A rubber track is tightened by drawing its idler axle along slots in two steel side plates. Each plate needs an abutment on its outer face for the M12 draw screw.

Take the axle's normal centre on that face as datum, x towards the sprocket. The 35 mm axle slides from x −20 to +24 and stands 50 mm proud. The screw runs along x, 34 mm above the face, and pulls the axle away from the sprocket. Its head bears on a loose bar, 96 × 32 × 8 mm, held by two M6 screws 34 mm either side of it.

The belt wraps round at 110 mm from the axle's centre and overhangs the plate, so stay inside it. At full drive torque both belt runs can pull 3.5 kN, which puts 3.5 kN on each screw. Mud and shock. 480 a year.

The screw pulls 34 mm above the plate, so the abutment is a cantilever. I bend a U from 8 mm S355, 100 mm wide, and weld its base to the plate. From the base's upper face the lever is 26 mm: 3,500 × 26 / (100 × 8² / 6) = 85 MPa, well below yield.

The base has a slot 36 mm wide and 80 mm long, which gives the axle its whole travel. The U is 144 mm long and 54 mm high. Its corners lie 88 mm from the axle's normal centre and 108 mm with the axle fully slack, still inside the belt.

One upright has a 13.5 mm hole for the draw screw and two M6 holes for the bar. The other is plain. The piece is symmetrical about its long axis, so the same bracket fits inner and outer plates.

The model, in build123d:

```python
"""Tension bracket."""

from build123d import *

X = Vector(1, 0, 0)
Z = Vector(0, 0, 1)
UP = (Align.CENTER, Align.CENTER, Align.MIN)
SIDES = (1, -1)
CLEAR = {3: 3.4, 4: 4.5, 5: 5.5, 6: 6.6, 8: 9, 10: 11, 12: 13.5, 16: 17.5, 20: 22}
PLATE_T = 10
PLATE_IN = 70
PLATE_OUT = PLATE_IN + PLATE_T
AXLE_D = 35
IDLER_SLOT = (-20, 24)
BRACKET_X = 72
BRACKET_T = 8
BRACKET_HIGH = 54
TENSION_V = 114
TENSION_BAR_SCREW = 34


def frame(origin, z=Z, x=None):
    z = Vector(z)
    return Plane(origin=origin, z_dir=z, x_dir=x or (X if abs(z.X) < 1e-6 else Z.cross(z)))


def drilled(mouths, diameter, depth):
    """Holes from each mouth, a plane whose normal points out of the piece."""
    with Locations(*[m.offset(-depth) for m in mouths]):
        Cylinder(diameter / 2, depth + 0.5, align=UP, mode=Mode.SUBTRACT)


def bent(path, thickness, radius, plane):
    """The section of a folded strip, from the corners of its middle line."""
    with BuildSketch(plane) as section:
        with BuildLine():
            FilletPolyline(*path, radius=radius + thickness / 2)
        trace(line_width=thickness)
    return section.sketch


side = BRACKET_X - BRACKET_T / 2
with BuildPart() as part:
    extrude(bent([(-side, BRACKET_HIGH), (-side, BRACKET_T / 2), (side, BRACKET_T / 2), (side, BRACKET_HIGH)], BRACKET_T, 12, Plane.XZ), 50, both=True)
    with BuildSketch():
        with Locations((sum(IDLER_SLOT) / 2, 0)):
            SlotCenterToCenter(IDLER_SLOT[1] - IDLER_SLOT[0], AXLE_D + 1)
    extrude(amount=BRACKET_T, mode=Mode.SUBTRACT)
    drilled([frame((-BRACKET_X, 0, TENSION_V - PLATE_OUT), -X)], CLEAR[12], BRACKET_T)
    drilled([frame((-BRACKET_X, s * TENSION_BAR_SCREW, TENSION_V - PLATE_OUT), -X) for s in SIDES], 6, BRACKET_T)

result = part.part
```
